An electrical cabinet on a roof-washing machine needs the main frame of its door. Rain and spray hit it, and the cabinet must reach IP65. The datum is the centre of the cabinet's opening.

1. The opening is 348 mm wide and 366 mm high.
2. A foam seal, 10 mm wide, runs round just outside the opening. Closed, it is squeezed by 4 mm and pushes back with up to 0.2 N per mm of length. It must stay squeezed everywhere.
3. A 2 mm aluminium panel, 276 × 294 mm, is fixed for good to the back and closes the middle.
4. Two hinges have their pins 193 mm to the left, at heights of ±130. Each leaf has two M5 screws, 33 mm in from the pin and 18 mm apart.
5. Two quarter-turn latches sit on the right. Their bodies are 19 mm in diameter with flats 16 mm apart, and their cams reach 25 mm.
6. Thirty a year.

The seal decides this part: between hinges and latches the door bows away from the foam. Taking the top border as a beam 317 mm long and 55 mm wide under 0.2 N/mm, 5 mm aluminium bows about 0.7 mm. At 3 mm it would bow 3.0 mm, most of the 4 mm squeeze.

So I laser-cut a 5 mm frame from 5052, 372 × 390 mm, which laps the opening by 12 mm and covers the foam. The window of 262 × 280 mm leaves the 55 mm border and lets the panel lap 7 mm for its weld. The thin panel saves about 0.55 kg.

The latch cut-outs, 19.2 mm with flats at 16.2, stop the bodies turning. They sit 157 mm to the right, at heights of ±120, where a 25 mm cam reaches 8 mm behind the opening's edge.

Four 6.4 mm holes take closed clinch nuts for the hinges, so the screws open no path for water. The frame is powder coated after welding.

CAD program (FreeCAD, mm):

```python
"""Door."""

import FreeCAD as App
import Part
from FreeCAD import Vector

DOOR_W = 372
DOOR_H = 390
DOOR_T = 5
DOOR_BORDER = 55
HINGE_Y = 130
HINGE_OUT = 7
LEAF_T = 3
LEAF_SCREW = (33, 9)
LATCH_X = 157
LATCH_Y = 120
LATCH_D = 19
LATCH_FLATS = 16

HINGES = [Vector(-DOOR_W / 2 - HINGE_OUT, s * HINGE_Y, DOOR_T + LEAF_T / 2) for s in (-1, 1)]  # on the door
LEAF_SCREWS = [(hinge.x + LEAF_SCREW[0], hinge.y + s * LEAF_SCREW[1]) for hinge in HINGES for s in (-1, 1)]
LATCHES = {"lower latch": Vector(LATCH_X, -LATCH_Y, DOOR_T), "upper latch": Vector(LATCH_X, LATCH_Y, DOOR_T)}


def rounded_box(x, y, width, height, thickness, radius):
    """A box on z = 0, centred on (x, y), with rounded upright edges."""
    box = Part.makeBox(width, height, thickness, Vector(x - width / 2, y - height / 2, 0))
    upright = [e for e in box.Edges if e.BoundBox.ZLength > thickness / 2]
    return box.makeFillet(radius, upright)


def plate(thickness, outline, holes=(), windows=(), corner=3):
    """A cut plate on z = 0. outline: (width, height); holes: (x, y, d); windows: (x, y, width, height, corner radius)."""
    part = rounded_box(0, 0, *outline, thickness, corner)
    cuts = [Part.makeCylinder(d / 2, thickness, Vector(x, y, 0)) for x, y, d in holes]
    for x, y, width, height, radius in windows:
        cuts.append(rounded_box(x, y, width, height, thickness, radius))
    return part.cut(cuts)


DOOR_WINDOW = (DOOR_W - 2 * DOOR_BORDER, DOOR_H - 2 * DOOR_BORDER)

door = plate(DOOR_T, (DOOR_W, DOOR_H), [(x, y, 6.4) for x, y in LEAF_SCREWS], [(0, 0, *DOOR_WINDOW, 4)], corner=8)
for latch in LATCHES.values():
    barrel = Part.makeCylinder(LATCH_D / 2 + 0.1, DOOR_T, latch - Vector(0, 0, DOOR_T))
    flats = Part.makeBox(2 * LATCH_D, LATCH_FLATS + 0.2, DOOR_T, latch - Vector(LATCH_D, LATCH_FLATS / 2 + 0.1, DOOR_T))
    door = door.cut(barrel.common(flats))

result = door
Part.show(result)
```
